A robot's forearm needs its straight middle piece, 258 mm long, between a cast elbow and a wrist adapter. Both neighbours enter it with spigots of 65.9 mm that reach 25 mm in; on the adapter the first 2 mm are a locating shoulder of 69 mm. A 4 mm cross pin secures each spigot, 14 mm from the tube's end, both on the same side. The elbow's end is 75 mm across and should run on smoothly across a 2 mm gap, where a rubber ring lies round a 70 mm shoulder of the elbow that meets the tube's end. Two strapped saddles for a cable conduit fit an outside of 75 mm. The elbow joint can load the piece with 207 N m. Wires pass through on stick-on clips. Indoor use with people nearby; 2,000 a year.

The saddles and the elbow fix the outside at 75 mm, so the joints have to go inside. I use 6061 tube with a 5 mm wall, sawn and turned.

Both ends are bored from 65 to 66 mm over 26 mm. The spigots then have 0.1 mm on the diameter for adhesive, and boring makes the seats round and in line, which drawn tube isn't. At the bored elbow end 207 N m gives 207,000 / 16,600 = 12.5 MPa, so the 4.5 mm wall left there is ample.

The wrist end has a counterbore, 69.2 mm across and 2 mm deep. The adapter's shoulder stops on its floor, and the elbow's shoulder on the tube's plain end, which fixes the arm's length without relying on the adhesive. The elbow's spigot ends 1 mm short of the step in the bore, so its shoulder meets the tube first.

The pin holes are drilled and reamed through tube and spigot together after curing. The outer edges are broken by 0.3 mm, since hands touch them, and the outside is powder-coated.

The part in CadQuery (millimetres):

```python
"""Forearm tube."""

import cadquery as cq

FOREARM = 376
CROSS_PIN_D = 4
EDGE, SEAM_EDGE = 0.4, 0.3  # lead-in chamfer and break on edges that a hand meets; the break beside a seam
SMALL = dict(  # J4 to J6
    seat_x=43,  # floor of the coupling recess
    flange_t=5.5,
)
FOREARM_D, FOREARM_WALL, FOREARM_BORE, FOREARM_LAP = 75, 5, 66, 25
BEND_END = 64
SEAM_GAP = 2
ADAPTER_GAP = 3.5
ADAPTER_STOP = (69, 2)  # its shoulder, in a counterbore of the tube: diameter, length
FOREARM_PIN = (14, 8)
FOREARM_FROM = BEND_END + SEAM_GAP
FOREARM_TO = FOREARM - SMALL["seat_x"] - SMALL["flange_t"] - ADAPTER_GAP

r, seat, length, lap = FOREARM_D / 2, FOREARM_BORE / 2, FOREARM_TO - FOREARM_FROM, FOREARM_LAP + 1
mouth, stop = ADAPTER_STOP[0] / 2 + 0.1, length - ADAPTER_STOP[1]

profile = [
    (seat, EDGE),
    (seat + EDGE, 0),
    (r - SEAM_EDGE, 0),
    (r, SEAM_EDGE),
    (r, length - SEAM_EDGE),
    (r - SEAM_EDGE, length),
    (mouth, length),
    (mouth, stop),
    (seat + EDGE, stop),
    (seat, stop - EDGE),
    (seat, length - lap),
    (r - FOREARM_WALL, length - lap),
    (r - FOREARM_WALL, lap),
    (seat, lap),
]

body = cq.Workplane("XZ").polyline(profile).close().revolve(360, (0, 0), (0, 1))

# cross pin holes, through the wall at -x only
pins = (
    cq.Workplane("YZ")
    .pushPoints([(0, FOREARM_PIN[0]), (0, length - FOREARM_PIN[0])])
    .circle(CROSS_PIN_D / 2)
    .extrude(-(r + 1))
)

result = body.cut(pins)
```
